The left foot of our toy robot is a hollow pod that looks like a crawler track and hides the drive wheel. Design its torso-side shell. Datum: floor, in the seam of the pod, beside the axle. x points away from the torso, y rearward, z up; mm.

- Outer shell: meets it at x = 0, joined at (y, z) −32, 13.8 and 41.5, 14.2. Both follow one outline, y −40.6 to 55.5, z 4 to 37.3.
- Wheel: 26 across, axle at z = 13, outer face at x = −8.8.
- Wheel housing: its face is at x = −15.4, with 2 mm dowels at y = ±7, z = 30.4. Three tabs, 4.3 wide and 2.2 thick, reach in. Their tops are at z = 9.4 (y = ±16) and 29.1 (y = 0), with screw holes at x = −9, −9 and −3. The closed pod goes on once the torso is shut, before the cell and the back cover.
- Treads: edges at x = −13.3, with 2.5 eyes at (y, z) −5.4, 32.8; 28.6, 32.8; −21.4, 7.9; 33, 7.9.
- The gap to the torso behind the housing, y 19 to 27, z 14 to 34, must not show.

Lifted by one pod, the robot hangs with 3.2 N. 200,000 a year.

The pod is already closed when it goes on, so its screws come from below, where they don't show. I put a boss above each of the three tabs, 4.6 mm wide and 5.8 high, with an upright pilot hole. The screw draws the boss down on the tab. Slots in the wall let the tabs through, and two holes fit the dowels.

The shell is moulded in ABS with 1.8 mm walls and drawn sideways, along x. The three pilot holes stand across that draw. They are parallel and open downward, so one slide from below can carry their three pins.

Solid bosses, 4.6 by 5.8 on a wall of 1.8, would sink and slow the moulding, and so would a solid second step of the fairing, up to 3.6 thick. Each boss therefore has a pocket from the torso side, 2 mm wide and 3.2 high, that stops 1.4 short of the pilot hole. It leaves walls of about 1.4, costs the boss 7% of its stiffness, and is hidden by the wheel housing. The fairing's hollow runs on into its second step and leaves walls of about 1.5, and about 2 where the steps meet.

A round arch of 27.4 mm gives the wheel 0.7 all round, and about 0.5 once the tyre has been stretched on and has grown. Four pegs of 2.4 mm enter the eyes of the treads, so closing the pod traps them without glue. Two tubes lead the pod's own screws to the outer shell; each has a nest that locates the shells.

Behind the housing a hollow fairing steps inward twice, and is cut to the torso's curve, to close the gap. The inner edge is rounded by 2.6.

The model, in CadQuery:

```python
"""Left pod inner."""

import math
import cadquery as cq

WALL = 1.8
DRAFT = 0.6  # degrees, on ribs, bosses and bores
SEAM = 0.1  # gap round an inlay
PAST = 1  # how far a body is drawn past its parting before it is trimmed
GROOVE_W, GROOVE_DEPTH = 0.5, 0.3  # panel lines
SCREW_D = 2.3
PILOT_D, CLEAR_D, BOSS_D = 1.84, 2.5, 4.6
WELL_D, WELL_TUBE_D, WELL_FLOOR = 4.9, 7.2, 1.6
NEST = 0.8  # a boss enters the facing well this far, and locates the shells
TORSO_SEAM = 9
BACK = (TORSO_SEAM, 1, 25.7, 35.5, 49.8, 27.6, 42.8, (4.4, 4.4, 2.2, 3), (3.1, 5.2))
AXLE_Y, WHEEL_D, WHEEL_GAP = 4, 26, 0.7  # the tyre's radius grows by 0.2 when it is stretched on
POD_IN = 35.6
POD_MOUNTS = [(42, 16, -3.6), (42, -16, -3.6), (48, 0, 16.1)]  # a screw from below draws a boss of the closed pod down on a tab of the housing
MOUNT_TAB_W, MOUNT_TAB_T, MOUNT_BOSS_H, MOUNT_END = 4.3, 2.2, 5.8, 2.7
MOUNT_POCKET_W, MOUNT_POCKET_H, MOUNT_POCKET_WALL = 2, 3.2, 1.4  # the wall is what stays between pocket and pilot hole
POD_DOWEL, POD_DOWEL_D = (7, 17.4), 2
POD_X = 51
POD = [(-13.5, 37.3, 8), (-26, 31.4, 80), (-41.6, 18.4, 5.2), (-35.8, 4, 5.2), (51, 4, 5.2), (56.4, 17.4, 5.2), (37, 37.3, 6)]  # y and z
POD_INNER_EDGE = 2.6
POD_SCREWS = [(-32, 13.8), (41.5, 14.2)]
POD_LINE, POD_LINE_BREAK = [(-35.6, 28), (-26.4, 18.7), (43, 18.7), (52.5, 25.5)], (-19, 29)  # on the inner face it is broken by wheel housing and fairing
POD_FAIRING, FAIRING_STEP = [(18.7, 14, 1), (27, 14, 2.5), (24, 34, 2.5), (18.7, 34, 1)], 2.2  # closes the gap to the torso in two steps
TREAD_IN = -13.3
UPPER_TREAD = (-11.8, 35)
LOWER_TREAD_TOP = 13.2
UPPER_EYES = [(-5.4, 32.8), (28.6, 32.8)]
LOWER_EYES = [(-21.4, 7.9), (33, 7.9)]
TREAD_PEG_D = 2.4


def spot(axis, u, v, w):
    return cq.Vector(*{"X": (w, u, v), "Z": (u, v, w)}[axis])


def slope(degrees):
    return math.tan(math.radians(degrees))


def paired(points):
    """Each point and its mirror image."""
    return [(side * p[0], *p[1:]) for p in points for side in (1, -1)]


def oblong(u0, u1, v0, v1, radius=0):
    return [(u0, v0, radius), (u1, v0, radius), (u1, v1, radius), (u0, v1, radius)]


def shifted(points, by, closed=True):
    """The line that runs beside the points, that far to their right."""
    flat = [cq.Vector(p[0], p[1]) for p in points]
    ways = [(b - a).normalized() for a, b in zip(flat, flat[1:] + flat[:1])]
    if not closed:
        ways[-1] = ways[-2]
    out = []
    for k, (p, after) in enumerate(zip(points, ways)):
        before = ways[k - 1] if closed or k else after
        step = (before + after).cross(cq.Vector(0, 0, 1)) * (by / (1 + before.dot(after)))
        radius = p[2] if len(p) > 2 else 0
        out.append((p[0] + step.x, p[1] + step.y, radius and max(radius + math.copysign(1, before.cross(after).z) * by, 0.15)))
    return out


def grown(points, by):
    area = sum(a[0] * b[1] - b[0] * a[1] for a, b in zip(points, points[1:] + points[:1]))
    return shifted(points, by if area > 0 else -by)


def strip(points, width):
    """The outline of a band along the points."""
    return shifted(points, width / 2, False) + shifted(points, -width / 2, False)[::-1]


def contour(points, x):
    """A closed wire across the x axis: lines with rounded corners."""
    at = [cq.Vector(p[0], p[1]) for p in points]
    line = cq.Workplane("YZ", origin=(x, 0, 0))
    for k, (p, here) in enumerate(zip(points, at)):
        back, on = (at[k - 1] - here).normalized(), (at[(k + 1) % len(at)] - here).normalized()
        radius, half = p[2] if len(p) > 2 else 0, math.acos(max(back.dot(on), -1)) / 2
        start = here + back * (radius / math.tan(half))
        line = line.lineTo(start.x, start.y) if k else line.moveTo(start.x, start.y)
        if radius:
            middle = here + (back + on).normalized() * (radius / math.sin(half) - radius)
            end = here + on * (radius / math.tan(half))
            line = line.threePointArc((middle.x, middle.y), (end.x, end.y))
    return line.close()


def prism(points, start, end, draft=0, grow=0):
    """The outline, grown, drawn from start to end along the x axis; it narrows on the way by the draft."""
    first = contour(grown(points, grow), start)
    if not draft:
        return first.extrude(end - start)
    last = contour(grown(points, grow - abs(end - start) * slope(draft)), end)
    return cq.Workplane(obj=cq.Solid.makeLoft([first.val(), last.val()], True))


def block(x, y, z):
    return cq.Workplane("XY").box(x[1] - x[0], y[1] - y[0], z[1] - z[0], centered=False).translate((x[0], y[0], z[0]))


def lathe(axis, at, profile):
    """A round body from corners (radius, place along the axis)."""
    out, along = spot(axis, 0.6, 0.8, 0), spot(axis, 0, 0, 1)
    plane = cq.Plane(origin=spot(axis, at[0], at[1], 0), xDir=out, normal=out.cross(along))
    return cq.Workplane(plane).polyline(profile).close().revolve(360, (0, 0, 0), (0, 1, 0))


def peg(at, d, start, end, draft=0):
    """A round of diameter d at start, which narrows toward end by the draft."""
    return lathe("X", at, [(0, start), (d / 2, start), (d / 2 - abs(end - start) * slope(draft), end), (0, end)])


def pilot(axis, at, mouth, end):
    """The hole for a thread-forming screw, with its lead-in."""
    way = math.copysign(1, end - mouth)
    return lathe(axis, at, [(0, mouth - way), (SCREW_D / 2 + 0.05, mouth - way), (SCREW_D / 2 + 0.05, mouth), (PILOT_D / 2, mouth + way * 0.4), (PILOT_D / 2 - abs(end - mouth) * slope(DRAFT), end), (0, end)])


def well(axis, at, joint, way, reach=45):
    """Nest, clearance hole and counterbore for a screw whose boss ends at joint."""
    seat, nest, far = joint + way * WELL_FLOOR, BOSS_D / 2 + 0.08, joint + way * reach
    return lathe(axis, at, [(0, joint - way * 2), (nest + 0.2, joint - way * 2), (nest + 0.2, joint - way * NEST), (nest, joint - way * (NEST - 0.3)), (nest, joint), (CLEAR_D / 2, joint),
                            (CLEAR_D / 2, seat), (WELL_D / 2 - 0.1, seat), (WELL_D / 2 - 0.1 + reach * slope(DRAFT), far), (0, far)])


def bulge(turn, fullness):
    """A point of the unit superellipse: fullness 2 is round, 5 nearly square."""
    c, s = math.cos(turn), math.sin(turn)
    r = (abs(c) ** fullness + abs(s) ** fullness) ** (-1 / fullness)
    return c * r, s * r


def ring_of(points):
    return cq.Wire.assembleEdges([cq.Edge.makeSpline(points, periodic=True, parameters=list(range(len(points) + 1)))])


def dome(sizes, inset=0):
    """A half body that narrows from its parting to a crown, lofted through superellipses."""
    seam, way, depth, half, waist, up, down, (side_n, top_n, bottom_n, crown_n), fullness = sizes
    rings = []
    for s in (-0.1, 0, *[(1 - f ** crown_n) ** (1 / 3) for f in (0.9993, 0.994, 0.978, 0.945, 0.89, 0.81, 0.71, 0.6, 0.48, 0.36, 0.24, 0.12)]):
        size = lambda full, n: (full - inset - slope(1.2) * depth * s) * (1 - max(s, 0) ** n) ** (1 / crown_n)
        units = [bulge((k + 0.5) * math.pi / 16 - math.pi / 2, fullness[not 8 <= k < 24]) for k in range(32)]
        rings.append(ring_of([cq.Vector(size(half, side_n) * u, seam + way * (depth - inset) * s, waist + v * (size(up, top_n) if v > 0 else size(down, bottom_n))) for u, v in units]))
    return cq.Workplane(obj=cq.Solid.makeLoft(rings))


def pod_body(inset=0):
    """The inner half of the left pod, solid."""
    start = PAST + inset
    body = prism(POD, start, POD_IN - POD_X + inset, 1, start * slope(1) - inset)
    return body.faces("<X").edges().fillet(POD_INNER_EDGE - inset)


def tread_windows():
    end = TREAD_IN - SEAM
    return [prism(oblong(UPPER_TREAD[0], UPPER_TREAD[1], POD[0][1] - 3, 45), end, 3, -DRAFT, SEAM),
            prism([(-50, -2), (65, -2), (65, LOWER_TREAD_TOP), (50, LOWER_TREAD_TOP), (47, 7), (-32, 7), (-36, LOWER_TREAD_TOP), (-50, LOWER_TREAD_TOP)], end, 3, -DRAFT, SEAM)]


def wheel_arch():
    return peg((0, WHEEL_D / 2), WHEEL_D + 2 * WHEEL_GAP, POD_IN - POD_X - 2, TREAD_IN + 1)


def fairing(inset=0):
    face, torso = POD_IN - POD_X, dome(BACK, -0.2 - inset).translate((-POD_X, -AXLE_Y, 0))
    steps = [prism(POD_FAIRING, face + 1 + 2 * inset, face - k * FAIRING_STEP + inset, 2, -inset - 0.8 * (k - 1)) for k in (1, 2)]
    return steps[0].union(steps[1]).cut(torso)


def mount_places():
    """Seen from the left pod: x and y of each screw from below, and the level at which boss and tab meet."""
    return [(x - POD_X, y, z + WHEEL_D / 2) for x, y, z in POD_MOUNTS]


def mount_bar(at, root, width, height):
    """A boss above the level of a mount. The face on that level is flat, and the others are drafted."""
    x, y, level = at
    sections = []
    for place in (root, x + MOUNT_END):
        more = (x - place) * slope(DRAFT)
        sections.append(contour(oblong(y - width / 2 - more, y + width / 2 + more, level, level + height + more), place).val())
    return cq.Workplane(obj=cq.Solid.makeLoft(sections, True))


def mount_pocket(x, y, level):
    """Cores a boss out from the torso side, so that it doesn't sink."""
    middle = level + MOUNT_BOSS_H / 2
    outline = oblong(y - MOUNT_POCKET_W / 2, y + MOUNT_POCKET_W / 2, middle - MOUNT_POCKET_H / 2, middle + MOUNT_POCKET_H / 2, 0.5)
    return prism(outline, POD_IN - POD_X - 1, x - PILOT_D / 2 - MOUNT_POCKET_WALL, DRAFT)


def mount_slot(y, level):
    """Lets a tab through the wall of the pod; it opens into the wheel arch."""
    half = MOUNT_TAB_W / 2 + 0.25
    return block((POD_IN - POD_X - 1, TREAD_IN + 1), (y - half - 2 * (y > 0), y + half + 2 * (y < 0)), (level - MOUNT_TAB_T - (0.3 if y else 1), level))


def pod_inner():
    far = -18
    edge = TREAD_IN

    room = pod_body(WALL)
    for at in POD_SCREWS:
        room = room.cut(peg(at, WELL_TUBE_D, 3, far, -DRAFT))
    for at in UPPER_EYES + LOWER_EYES:
        room = room.cut(peg(at, TREAD_PEG_D + 1.4, edge - SEAM, far, -DRAFT))

    pod = pod_body()
    groove_floor = pod_body(GROOVE_DEPTH)
    for line in [[*POD_LINE[:2], (POD_LINE_BREAK[0], POD_LINE[1][1])], [(POD_LINE_BREAK[1], POD_LINE[2][1]), *POD_LINE[2:]]]:
        pod = pod.cut(prism(strip(line, GROOVE_W), 3, far).cut(groove_floor))
    pod = pod.union(fairing()).cut(fairing(1.4)).cut(room)

    # trimmed at the parting
    pod = pod.cut(block((0, 150), (-150, 150), (-150, 150)))
    for window in tread_windows():
        pod = pod.cut(window)
    for at in UPPER_EYES + LOWER_EYES:
        pod = pod.union(lathe("X", at, [(0, edge + 5), (TREAD_PEG_D / 2 - 0.3, edge + 5), (TREAD_PEG_D / 2 - 0.05, edge + 4.6), (TREAD_PEG_D / 2, edge - 0.6), (0, edge - 0.6)]))

    for at in POD_SCREWS:
        pod = pod.cut(well("X", at, -NEST, -1, 20))
    pod = pod.cut(wheel_arch())
    for x, y, z in mount_places():
        pod = (
            pod.cut(mount_slot(y, z))
            .union(mount_bar((x, y, z), POD_IN - POD_X + WALL / 2, BOSS_D, MOUNT_BOSS_H))
            .cut(pilot("Z", (x, y), z, z + MOUNT_BOSS_H + 0.5))
            .cut(mount_pocket(x, y, z))
        )
    for y, z in paired([POD_DOWEL]):
        pod = pod.cut(peg((y, z + WHEEL_D / 2), POD_DOWEL_D + 0.1, far, POD_IN - POD_X + WALL + 0.5))
    return pod


result = pod_inner()
```
